Cross-members for a cargo floor. Each spans between two side rails whose inner faces are 546 mm apart. The rails are 60 mm deep, and the floor sheet lies on rails and cross-members alike, so the tops must be level. Nothing may hang below the rails.

There are five per vehicle, at a pitch of 377.5 mm. The payload of 3,430 N is spread over a floor 1.55 m long, and jolts multiply it by 2.5. Apart from that, someone may stand on the floor: 1 kN on a 100 mm square, anywhere. The two end members also back up a pair of 4 mm webs, 175 mm either side of centre, that lead towing loads into the floor. Wet and muddy underneath. 750 a year.

One cross-member's share of the payload is 3,430 x 377.5 / 1,550 = 835 N, or 2.1 kN in a jolt. Taken as simply supported, that bends it with 2.1 x 546 / 8 = 143 N m. A person's 1 kN on 100 mm at mid-span gives less, 124 N m.

A box tube of 40 x 25 x 1.5 mm, laid flat, has a section modulus of about 1.5 cm³. The stress is about 95 MPa, well within S235, so dearer steel would gain nothing.

Laid flat, the tube offers the floor a 40 mm seat and shortens the open span between members to 337.5 mm. At 25 mm deep it stays well above the rails' undersides.

With 750 a year, the simplest piece wins: stock tube, sawn square to 546 mm, with no holes. All five are the same.

The part in CadQuery (millimetres):

```python
"""Cross-member of the cargo floor, drawn about its middle: its length runs along z, its 40 mm seat along x and its 25 mm depth along y."""

import cadquery as cq

BODY_Y = 303
TUBE = 25
TUBE_WALL = 1.5
RAIL_W = 30
BEARER_W = 40


def box_section(w, h, wall):
    return (
        cq.Sketch()
        .rect(w, h)
        .vertices()
        .fillet(2 * wall)
        .reset()
    )


def box_tube(w, h, wall, length):
    outer = (
        cq.Workplane("XY")
        .placeSketch(box_section(w, h, wall))
        .extrude(length / 2, both=True)
    )
    bore = (
        cq.Workplane("XY")
        .placeSketch(box_section(w - 2 * wall, h - 2 * wall, wall / 2))
        .extrude(length / 2, both=True)
    )
    return outer.cut(bore)


w = BEARER_W
h = TUBE
wall = TUBE_WALL
length = 2 * (BODY_Y - RAIL_W)

result = box_tube(w, h, wall, length)
```
